The lower end of a fast pushing head must be closed against fingers and dirt, yet let a blade through. The same piece fixes the lower ends of two guide rods. Datum: push axis, and the height of the side screws.

- Side plates 164 mm apart, each with one M6 screw, 2 mm behind the axis.
- Room from 20 mm in front of the axis to 15 mm behind it.
- Rods: 12 h6, 55 mm to either side. They must not shift lengthways.
- Blade: 12.5 to 15.5 mm in front of the axis, up to 37 mm wide here; fitted and removed from the front.
- The slide comes down to 12 mm above the datum; a picking arm reaches up to 14 mm below it.
- A shield plate closes the front, with M4 screws 40 mm to either side.
- 25 a year, for greenhouses.

I fill the space between the side plates with a 164 × 35 × 20 mm block of 6061 and mill away only what the blade needs. At 20 mm high it stays 2 mm under the slide and 4 mm above the picking arm.

The blade's way is a notch 60 mm wide and 10 mm deep, open to the front. A closed slot would be tighter, but then the blade couldn't go in from the front. The notch's floor lies 2.5 mm behind the blade. Its inside corners have a 7 mm radius for a stout cutter, well outside the blade's width.

By itself, the notch isn't closed against fingers. Beside the blade it leaves a slot 10 mm wide, and behind such a slot ISO 13857 wants 80 mm to the nearest moving part; the slide comes down to 22 mm above the block's underside. So I ask the shield plate's designer for a strip 58 × 20 × 3 mm on its back. It sits in the notch's mouth, in front of the rounded corners, with 1 mm free at each end. That leaves a slot of 7 mm, for which 20 mm is enough, and 1.5 mm in front of the blade. The head mustn't run with a shield that lacks the strip.

The rods sit in reamed bores. An M5 thread from the rear breaks into each bore, so a set screw holds the rod and can be reached from behind.

CAD program (CadQuery, mm):

```python
"""Foot block. Shuts the head from below, but for the blade's way.

The push axis is x = y = 0, and the front is toward -x. z = 0 is the block's underside, 10 below the side screws.
"""

import cadquery as cq

TUBE_S = 20
POST_Y = 105
INSIDE_Y = POST_Y - TUBE_S / 2
HEAD_FRONT = -20
HEAD_BACK = 15
SIDE_T = 12
SHIM_T = 1  # on each side, between the head and the frame that carries it
HEAD_HALF = INSIDE_Y - SHIM_T
BLOCK_HALF = HEAD_HALF - SIDE_T
BLOCK_H, BLADE_WAY_X, BLADE_WAY_W, SHIELD_SCREW_Y = 20, -10, 60, 40
ROD_D = 12
ROD_Y = 55
MILLED_R = 7  # inside corners of the milled blocks
PX = (1, 0, 0)
SIDES = (-1, 1)
BREAK = 0.5  # lead-in on turned ends and reamed holes
PITCH = {4: 0.7, 6: 1}
BLOCK_SCREW_X = 2


def core_depth(d, depth):
    """How deep the tap drill goes under a blind thread."""
    return depth + 3 * PITCH[d]


def blind(at, along, d, depth):
    """The cutter for a blind thread and its tap drill."""
    at, along = cq.Vector(*at), cq.Vector(*along)
    thread = cq.Solid.makeCylinder(d / 2, depth, at, along)
    core = cq.Solid.makeCylinder((d - PITCH[d]) / 2, core_depth(d, depth), at, along)
    return cq.Workplane(obj=thread).union(cq.Workplane(obj=core))


# The front 3 of the blade's way is for the strip on the shield plate's back, which keeps fingers out
floor, mouth = [[(x, s * BLADE_WAY_W / 2) for s in SIDES] for x in (BLADE_WAY_X, HEAD_FRONT)]
outline = [(HEAD_FRONT, -BLOCK_HALF), (HEAD_BACK, -BLOCK_HALF), (HEAD_BACK, BLOCK_HALF), (HEAD_FRONT, BLOCK_HALF),
           mouth[1], floor[1], floor[0], mouth[0]]

result = (
    cq.Workplane("XY")
    .polyline(outline)
    .close()
    .extrude(BLOCK_H)
    .edges("|Z")
    .edges("not(<X or >X)")
    .fillet(MILLED_R)
)

# Reamed rod seats
result = (
    result.faces(">Z")
    .workplane(origin=(0, 0, 0))
    .pushPoints([(0, s * ROD_Y) for s in SIDES])
    .hole(ROD_D)
    .edges("%CIRCLE")
    .edges(cq.selectors.RadiusNthSelector(0))
    .chamfer(BREAK)
)

# Side screws and shield screws
for s in SIDES:
    result = result.cut(blind((BLOCK_SCREW_X, s * BLOCK_HALF, BLOCK_H / 2), (0, -s, 0), 6, 15))
    result = result.cut(blind((HEAD_FRONT, s * SHIELD_SCREW_Y, BLOCK_H / 2), PX, 4, 8))

# Tapped holes from the back into the rod seats
result = result.cut(
    cq.Workplane("YZ", origin=(HEAD_BACK, 0, BLOCK_H / 2))
    .pushPoints([(s * ROD_Y, 0) for s in SIDES])
    .circle(5 / 2)
    .extrude(-(HEAD_BACK - ROD_D / 2 + 1))
)
```
